- A fixed, overhung axle for a small drive wheel.
- Datum: outer face of the plate that carries it. The plate is 14 mm thick and has an M10 thread right through.
- The wheel turns on two sealed bearings, 12 × 24 × 6 mm. Their inner rings start 5 mm and 79 mm from datum, with a spacer sleeve between them.
- The wheel's hub also starts 5 mm from datum, so anything that stands still and is wider than the inner ring must end before that.
- An M8 screw with a washer, at the free end, clamps rings and sleeve together.
- Load: 195 N across the axle, 66 mm from datum, plus about 300 N of belt pull at 15 mm.
- It must be tightened with a normal spanner before the wheel goes on.
- Dry and dusty. 200 a year.

Bending is worst where the 12 mm journal begins, 5 mm from the plate. The wheel gives 195 × 61 = 12 N m and the belt 300 × 10 = 3 N m. Over a section modulus of 170 mm³ that is about 88 MPa, well within 303 stainless, which turns cleanly and needs no plating on the bearing seat.

The axle is turned from bar. A flange 4 mm thick seats on the plate and takes the bending, so the M10 stud only has to hold it there. The flange is milled to a 19 mm hexagon for the spanner and stops 1 mm short of the hub. A 15 mm shoulder fills that last millimetre and touches only the inner ring.

The journal is 11.98 mm, so the bearings slide on. It ends 0.5 mm inside the outer bearing's face, 84.5 mm from the plate, so that the washer clamps the rings and not the axle. A standard inner ring may be 0.12 mm narrow. With two such rings, an axle that ended only 0.1 mm inside would stand 0.14 mm proud, with the washer on the axle and the rings loose; 0.5 mm leaves 0.26 mm for the sleeve and the turned lengths. The free end is tapped M8, 13 mm deep.

CAD program (build123d, mm):

```python
"""Stub axle."""

import math
from build123d import *

PITCH = {2.5: 0.45, 3: 0.5, 4: 0.7, 5: 0.8, 6: 1, 8: 1.25, 10: 1.5, 12: 1.75}  # metric coarse threads
GAUGE = 620
PIVOT_X = 70
ARM_END = 160
PLATE_T = 14
PULLEY_GAP = 5
BEARING_6901 = (12, 24, 6)
HUB_RECESS = 3
TYRE_W = 44
AXLE_FLATS, AXLE_FLANGE_T, AXLE_SHOULDER, AXLE_STUD, AXLE_TAP = 19, 4, 15, 13.5, 13
PLATE_X = PIVOT_X + ARM_END
HUB_X = PLATE_X + PLATE_T + PULLEY_GAP
HUB_L = GAUGE / 2 + TYRE_W / 2 - HUB_X
HUB_SPAN = HUB_L - HUB_RECESS  # over both bearings
RELIEF = {8: (2.5, 6.2), 10: (2.5, 7.8), 12: (3, 9.4)}  # groove at the end of a thread: width, diameter
DOWN = (Align.CENTER, Align.CENTER, Align.MAX)
CUT = Mode.SUBTRACT


def outline(*corners, plane=Plane.XZ):
    """A closed sketch. A third number chamfers that corner, or rounds it if negative."""
    area = sum(a[0] * b[1] - a[1] * b[0] for a, b in zip(corners, corners[1:] + corners[:1]))
    with BuildSketch(plane) as sketch:
        Polygon(*[c[:2] for c in corners[:: 1 if area > 0 else -1]], align=None)
        for u, v, size in (c for c in corners if len(c) == 3):
            corner = sketch.vertices().sort_by_distance((u, v, 0))[0]
            chamfer(corner, size) if size > 0 else fillet(corner, -size)
    return sketch.sketch


def turned(*corners):
    """Revolves a half section (radius, z) about z."""
    revolve(outline(*corners), Axis.Z)


def drilled(d, deep, lead_in=0):
    Cylinder(d / 2, deep, align=DOWN, mode=CUT)
    if lead_in:
        Cone(d / 2, d / 2 + lead_in, lead_in, align=DOWN, mode=CUT)


def tap_drill(d):
    return 6.8 if d == 8 else 10.2 if d == 12 else d - PITCH[d]


def tap_hole_depth(d, deep):
    return deep + round(1.7 * PITCH[d] + 0.05, 1)


def relieved(d, shoulder, end):
    """The half section of a threaded end, from its shoulder to its tip."""
    width, root = RELIEF[d]
    z = shoulder + math.copysign(width, end - shoulder)
    return [(root / 2, shoulder), (root / 2, z), (d / 2, z), (d / 2, end, round(0.7 * PITCH[d], 1)), (0, end)]


def tapped(d, deep):
    drilled(d, deep)
    drilled(tap_drill(d), tap_hole_depth(d, deep))


def hexagon(flats, z0, z1, mode=Mode.ADD):
    with BuildSketch(Plane.XY.offset(z0)) as section:
        RegularPolygon(flats / 2, 6, major_radius=False)
    extrude(section.sketch, z1 - z0, mode=mode)


# The journal ends 0.5 mm inside the outer bearing's face, as each inner ring may be 0.12 mm narrow
journal, end, corners = (BEARING_6901[0] - 0.02) / 2, PULLEY_GAP + HUB_SPAN - 0.5, math.ceil(AXLE_FLATS / math.sqrt(3))
with BuildPart() as axle:
    turned(*relieved(10, 0, -AXLE_STUD)[::-1], (corners, 0), (corners, AXLE_FLANGE_T),
           (AXLE_SHOULDER / 2, AXLE_FLANGE_T), (AXLE_SHOULDER / 2, PULLEY_GAP), (journal, PULLEY_GAP), (journal, end, 0.5), (0, end))
    hexagon(AXLE_FLATS, -AXLE_STUD, end, Mode.INTERSECT)
    with Locations((0, 0, end)):
        tapped(8, AXLE_TAP)

result = axle.part
```
